This part closes a sterile tub of pipette tips, and a lab worker in gloves takes it off by hand, with under 20 N and no tool.

The tub's flat PETG flange is 165 × 120 outside. Three corners are rounded to R12; the fourth is cut off at 45°, 23 mm back along each side. The opening inside is about 126 × 87, with a notch 8.5 deep at each end, 25 wide narrowing to 8, and the flange is 9 to 18 mm wide round it. The joint must keep germs out for five years at room temperature and show that it has been opened. Packs are sterilised by electron beam after closing, and fly as air freight, where the hold may drop to 75 kPa. Volume: 200,000 a year.

Air freight rules out an airtight film: 25 kPa of difference over about 11,200 mm² would push on it with some 280 N. Medical paper lets the air out and holds germs back, so I use it, 0.2 thick, with a heat-seal coat that bonds to the flange and splits when peeled. The split coat cannot be sealed again.

The outline is a plain 165 × 120 rectangle with R12 at all four corners, cut on a steel-rule die. I do not follow the flange's cut corner: the paper runs on past it by about 11 mm, and that loose corner is the place to pinch. Peeling from there, the tear line crosses at most about 57 mm of seal. At a usual 4 N for 15 mm that is 15 N, still to be tested.

CAD program (build123d, mm):

```python
"""Lid."""

from build123d import *

FLANGE_L, FLANGE_W, FLANGE_R = 165, 120, 12
LID_T = 0.2  # medical paper, heat-sealed over the flange's whole width

with BuildPart() as lid:
    with BuildSketch():
        RectangleRounded(FLANGE_L, FLANGE_W, FLANGE_R)
    extrude(amount=LID_T)

result = lid.part
```
